A drying oven holds two heated chambers, one above the other, in a steel frame. This rail crosses the frame under a chamber, at its front or its rear. It fits between two 30 mm square steel uprights whose facing sides stand 626 mm apart.

Two bearers run off it at right angles, centred 200 mm to each side of its middle. They are channels 50 mm wide and 30 mm deep. Their tops must lie flush with the rail's top, because the chamber is slid in across the rear rail and along them.

Take a full chamber as 120 kg. With one loaded shelf drawn out, the front rail gets about 800 N, half from each bearer. The insulation of the chamber below leaves 42 mm under the bearers' top face. The air is warm and dry. We need 1200 rails a year.

The rail has to span 626 mm, carry 400 N at two points and become part of a frame of 30 mm tube. I take 30 x 30 x 2 mm hollow section in S235, sawn square, welded in and powder-coated with the cabinet.

Its height equals the bearers' depth, so their ends can be welded to its side with all tops flush. It also stays within the 42 mm of room.

Each load acts 313 - 200 = 113 mm from an upright. With the ends taken as hinged, the moment is 400 x 113 = 45 200 N mm. The section modulus is (30⁴ - 26⁴) / (6 x 30) = 1960 mm³, which gives 23 MPa, far below the steel's 235 MPa yield.

Welding shuts both ends of the tube. A 4 mm hole, 40 mm from one end, lets the heated air out, which would otherwise blow through the last weld.

The part in CadQuery (millimetres):

```python
"""Cross rail, drawn standing on its left end: z runs along it, and +y, the breather's side, faces down in the frame."""

import cadquery as cq

DOOR_X = 533  # middle of the chambers, from the cabinet's left side
TUBE = 30
TUBE_WALL = 2
BREATHER, BREATHER_AT = 4, 40  # a tube that welding shuts has a breather hole
FRAME_X = (DOOR_X - 328, DOOR_X + 328)
FRAME_SPAN = FRAME_X[1] - FRAME_X[0] - TUBE

width = TUBE
height = TUBE
length = FRAME_SPAN

bore = (
    cq.Workplane("XY")
    .rect(width - 2 * TUBE_WALL, height - 2 * TUBE_WALL)
    .extrude(length)
    .edges("|Z")
    .fillet(TUBE_WALL)
)
breather = (
    cq.Workplane("XZ")
    .center(0, BREATHER_AT)
    .circle(BREATHER / 2)
    .extrude(-height)
)
tube = (
    cq.Workplane("XY")
    .rect(width, height)
    .extrude(length)
    .edges("|Z")
    .fillet(2 * TUBE_WALL)
    .cut(bore)
    .cut(breather)
)

result = tube
```
